- Job: the fan of a router's collet nut. It draws dust in round the cutter and throws it outward and toward the spindle. It also passes the spanner's torque to the core.
- Datum: the nut's rear face; depths run toward the cutter.
- Steel core, flush at the datum: neck 38.9 mm to depth 3, then a shoulder; land 42.06 mm from 3.8 to 10; recess 41.9 mm to 16; land 42.04 mm to 19.2; nose at 20. Lands ±0.004. High-strength retaining compound fills the recess and the gap round the neck.
- Seven steel bushes, 6.02 ±0.003 mm by 8 long, flush at the datum, evenly spaced on a 57.5 mm circle. A 3 mm balancing drill passes through them.
- Loads: 130 N m either way, as 2,320 N on each of two bushes; 24,000 rpm, clockwise seen from the rear, spin test at 1.2 times.
- Room: 90 mm across, 20 mm beyond the core's nose; 0.24 kg.
- 8 mm chips pass. Wood dust, 30 °C of warming.
- 1,500 a year.

Speed and the 0.24 kg limit call for aluminium; in steel this shape would weigh about 0.5 kg. I choose 6061-T6, because 7075-T6 can crack under the lasting tension of a shrink fit.

The bore is 42 ±0.008 mm, so the lands sit 0.06 and 0.04 mm tight. It narrows to 39 mm over the last 3 mm, which forms the stop against the core's shoulder. At their loosest, 0.048 and 0.028 mm, the fits press with about 22 and 13 MPa and hold only about 75 N m at a friction of 0.15, less when warm. So the compound in the core's recess must carry the spanner's torque: 660 mm² at a cautious 10 MPa, 21 mm from the axis, gives 139 N m against 130.

The body is a waisted ring, 80 mm across and 36.5 mm tall, turned from bar. A bowl 69 mm wide opens its front to the air. Seven channels, milled on five axes, rise 30° toward the spindle. They are about 10 mm wide in the wall, for the chips, and have round ends that a cutter can follow. The front rim stays unbroken to tie the vanes together.

Each bush hole is reamed to 6 mm and ends blind at 9.5 mm, which leaves a floor for the balancing drill. Channel edges are rounded to R0.4 against cracks. The surface is anodised, with the fits masked.

CAD program (CadQuery, mm):

```python
"""Impeller: z = 0 is the front (cutter side), z = HEIGHT the rear face, from which the brief's depths count."""

import math
import cadquery as cq

OUTSIDE_D = 80
HEIGHT = 36.5
FRONT_RIM_R, FRONT_SLOPE = 3.5, 26
REAR_RIM_R, REAR_SLOPE = 3, 28
WAIST_R = 12
INTAKE_D, INTAKE_TOP_D, INTAKE_DEPTH, INTAKE_R = 69, 45, 16.5, 55  # a bowl round the collet; it keeps the vanes light on the front rim
GROOVE_D, GROOVE_R, GROOVE_DEPTH = 46.5, 0.75, 0.25
EDGE = 0.3
VANES = 7
CHANNEL_RISE, CHANNEL_EDGE_R = 30, 0.4
CHANNEL = [
    (4, -22.5, 1, 18, 9, 63),  # inlet
    (28, -23.5, -1, 20, 10, 52),
    (52, -7, 1, 33, 16, 44),
]
CORE_BORE_D = 42  # outside of a plain ER25 nut
NECK_BORE_D = 39
NECK_L = 3  # its shoulder keeps the impeller from moving toward the work
ROOT_R = 0.5  # chamfer on the stop's inner edge; it clears the fillet at the root of the core's neck
BUSH_CIRCLE_D = 57.5
BUSH_HOLE_D = 6
BUSH_HOLE_L = 9.5


def tan(degrees):
    return math.tan(math.radians(degrees))


def polar(x, y, distance, degrees):
    """The point at a distance and direction from (x, y)."""
    angle = math.radians(degrees)
    return (x + distance * math.cos(angle), y + distance * math.sin(angle))


def rim_corner(radius, slope):
    """Where a flank meets its end face, so that the rounded rim just reaches the outside diameter."""
    return OUTSIDE_D / 2 - radius + radius / tan(45 - slope / 2)


FRONT_CORNER = rim_corner(FRONT_RIM_R, FRONT_SLOPE)
REAR_CORNER = rim_corner(REAR_RIM_R, REAR_SLOPE)
WAIST_Z = (FRONT_CORNER - REAR_CORNER + HEIGHT * tan(REAR_SLOPE)) / (tan(FRONT_SLOPE) + tan(REAR_SLOPE))
WAIST_CORNER = FRONT_CORNER - WAIST_Z * tan(FRONT_SLOPE)
SHOULDER_Z = HEIGHT - NECK_L


def channel_body():
    rise = math.radians(CHANNEL_RISE)
    plane = cq.Plane(origin=(0, 0, 0), xDir=(1, 0, 0), normal=(0, -math.cos(rise), math.sin(rise)))
    sections = [
        cq.Workplane(plane).workplane(offset=out).center(side, up).slot2D(length, width, slant).val()
        for out, side, up, length, width, slant in CHANNEL
    ]
    return cq.Solid.makeLoft(sections)


bore, neck, channel = CORE_BORE_D / 2, NECK_BORE_D / 2, channel_body()
front_rim, rear_rim = OUTSIDE_D / 2 - FRONT_RIM_R, OUTSIDE_D / 2 - REAR_RIM_R
waist_tangent = WAIST_R * tan((FRONT_SLOPE + REAR_SLOPE) / 2)

body = (
    cq.Workplane("XZ")
    .moveTo(INTAKE_D / 2, 0)
    .lineTo(front_rim, 0)
    .tangentArcPoint(polar(front_rim, FRONT_RIM_R, FRONT_RIM_R, FRONT_SLOPE), relative=False)
    .lineTo(*polar(WAIST_CORNER, WAIST_Z, waist_tangent, FRONT_SLOPE - 90))
    .tangentArcPoint(polar(WAIST_CORNER, WAIST_Z, waist_tangent, 90 - REAR_SLOPE), relative=False)
    .lineTo(*polar(rear_rim, HEIGHT - REAR_RIM_R, REAR_RIM_R, -REAR_SLOPE))
    .tangentArcPoint((rear_rim, HEIGHT), relative=False)
    .lineTo(neck + EDGE, HEIGHT)
    .lineTo(neck, HEIGHT - EDGE)
    .lineTo(neck, SHOULDER_Z + ROOT_R)
    .lineTo(neck + ROOT_R, SHOULDER_Z)
    .lineTo(bore, SHOULDER_Z)
    .lineTo(bore, INTAKE_DEPTH + EDGE)
    .lineTo(bore + EDGE, INTAKE_DEPTH)
    .lineTo(INTAKE_TOP_D / 2, INTAKE_DEPTH)
    .radiusArc((INTAKE_D / 2, 0), INTAKE_R)
    .close()
    .revolve(360, (0, 0, 0), (0, 1, 0))
)
groove = (
    cq.Workplane("XZ")
    .moveTo(GROOVE_D / 2, HEIGHT + GROOVE_R - GROOVE_DEPTH)
    .circle(GROOVE_R)
    .revolve(360, (0, 0, 0), (0, 1, 0))
)
body = body.cut(groove)

channels = [channel.rotate(cq.Vector(0, 0, 0), cq.Vector(0, 0, 1), i * 360 / VANES) for i in range(VANES)]
impeller = body
for cutter in channels:
    impeller = impeller.cut(cq.Workplane(obj=cutter))

own_edges = cq.Compound.makeCompound(body.edges().vals() + [e for cutter in channels for e in cutter.Edges()])


def is_channel_mouth(edge):
    """True where a channel breaks through a surface, false on the edges that body and channels have of their own."""
    middle = cq.Vertex.makeVertex(*edge.positionAt(0.5).toTuple())
    return middle.distance(own_edges) > 1e-3


impeller = impeller.edges().filter(is_channel_mouth).fillet(CHANNEL_EDGE_R)

result = (
    impeller.copyWorkplane(cq.Workplane("XY", origin=(0, 0, HEIGHT)))
    .polarArray(BUSH_CIRCLE_D / 2, -90, 360, VANES)
    .cskHole(BUSH_HOLE_D, BUSH_HOLE_D + EDGE, 90, BUSH_HOLE_L)
)
```
